Two keyed spur pinions in a robot's lift and turntable must be kept from sliding off their gearbox shafts. One has a 22 mm bore and a flat end 34 mm across. The other has a 16 mm bore and ends in a recess 30 mm across and 10 deep. Each shaft stops 0.5 mm short of the face and is tapped M6; a button-head screw, 10.5 mm across the head and 3.3 high, pulls with 3 kN. Spur teeth give no thrust. One part should serve both places, 1,600 a year, indoors.

A plain disc does the job: 28 mm across with a 6.6 mm hole, laser cut from 3 mm S355, tumbled and zinc plated. The diameter comes from the two seats. It bears on a ring 3 mm wide round the larger bore, and has 1 mm of room all round in the 30 mm recess. With the screw's head it stands 6.3 mm high, so it stays sunk there.

Thickness follows from bending over the larger bore. Half the pull, between the head at about 4.3 mm radius and the seat at 12.5, gives 1,500 x 0.64 x 8.2 = 7.9 N m. On the 21.4 x 3 mm section that is about 245 MPa, under the steel's 355. At 2 mm it would be about 550, and the washer would dish.

The part in FreeCAD (millimetres):

```python
"""End washer."""

import FreeCAD as App
import Part
from FreeCAD import Vector

CLEAR = {3: 3.4, 4: 4.5, 5: 5.5, 6: 6.6, 8: 9}

END_WASHER = (28, 3)
outer = END_WASHER[0]
inner = CLEAR[6]
thickness = END_WASHER[1]

disc = Part.makeCylinder(outer / 2, thickness)
hole = Part.makeCylinder(inner / 2, thickness + 2, Vector(0, 0, -1))

result = disc.cut(hole)
Part.show(result)
```
